- One sheet of the iron core of a small three-phase motor: twelve coils, fourteen magnet poles, 2,500 rpm. The field therefore alternates at 292 Hz.
- The core is 12.25 mm long and is bonded in an aluminium barrel with a 38 mm bore. A groove low in that bore, part of a 5 mm circle, reaches 0.8 mm deeper and may carry torque, 0.66 N m at peak for the whole core.
- The rotor inside is 22.2 mm across over its sleeve. The field at its surface is about 1 T.
- Each coil has 90 turns of 0.265 mm wire, wound in place, and lies between radius 12.5 and 16.6.
- The thinnest sheet our shop handles is 0.35 mm.
- 35,000 a year for 1,000 motors.

Thin sheet keeps eddy losses down at 292 Hz, so I take the thinnest available: 0.35 mm M270-35A, and 35 sheets make 12.25. At 35,000 a year a progressive die pays. The strip carries its own bonding varnish.

The bore is 22.6, which leaves 0.2 round the rotor. Slot mouths of 2 mm let the wire in and leave tooth faces 3.9 wide. They narrow to a 2.8 tooth, so 1 T at the face becomes about 1.4 T in the tooth. The yoke carries half a tooth's flux, and 1.6 mm is a little more than half of 2.8. The slot runs from radius 12.1 to 17.4 and holds the coil with room for its liner.

Outside, 37.96 leaves a 0.02 film of adhesive in the barrel. A round nose fits the groove with 0.05 play. At peak the 35 noses share about 35 N, even if the bond fails.

The part in FreeCAD (millimetres):

```python
"""Stator lamination."""

import FreeCAD as App
import Part
from FreeCAD import Vector

BOND = 0.04                                  # room for adhesive in a round seat
STATOR_D = 38
STATOR_BORE = 22.6
LAMINATION_T = 0.35
SLOT_N, YOKE, TOOTH_W, TOOTH_TIP, SLOT_MOUTH, SLOT_CORNER = 12, 1.6, 2.8, 0.8, 2, 0.3
KEY_D, KEY_H, KEY_PLAY = 5, 0.8, 0.05        # a groove low in the barrel, in which a nose of each lamination takes the torque
KEY_Y = -(STATOR_D - KEY_D) / 2 - KEY_H

O, Z = Vector(0, 0, 0), Vector(0, 0, 1)


def polar(shape, start=0):
    return [shape.rotated(O, Z, start + i * 360 / SLOT_N) for i in range(SLOT_N)]


def stator_iron(d):
    ring = Part.makeCylinder(STATOR_D / 2 - YOKE, LAMINATION_T)
    ring = ring.cut(Part.makeCylinder(STATOR_BORE / 2 + TOOTH_TIP, LAMINATION_T))
    tooth = Part.makeBox(STATOR_D / 2, TOOTH_W, LAMINATION_T, Vector(0, -TOOTH_W / 2, 0))
    slots = []
    for slot in ring.cut(polar(tooth)).Solids:
        corners = [e for e in slot.Edges if e.BoundBox.ZLength > LAMINATION_T / 2]
        slots.append(slot.makeFillet(SLOT_CORNER, corners))
    mouth = Part.makeBox(2 * TOOTH_TIP, SLOT_MOUTH, LAMINATION_T,
                         Vector(STATOR_BORE / 2 - TOOTH_TIP / 2, -SLOT_MOUTH / 2, 0))
    mouths = polar(mouth, 180 / SLOT_N)
    # the seam of the bore lies in a slot mouth, that of the rim under the nose
    bore = Part.makeCylinder(STATOR_BORE / 2, LAMINATION_T).rotated(O, Z, 180 / SLOT_N)
    iron = Part.makeCylinder(d / 2, LAMINATION_T).rotated(O, Z, -90)
    return iron.cut(slots + mouths + [bore])


# the nose that keys it
nose = Part.makeCylinder(KEY_D / 2 - KEY_PLAY, LAMINATION_T, Vector(0, KEY_Y, 0))
nose = nose.cut(Part.makeCylinder(STATOR_D / 2 - YOKE / 2, LAMINATION_T))

lamination = stator_iron(STATOR_D - BOND).fuse(nose).removeSplitter()

result = lamination
Part.show(result)
```
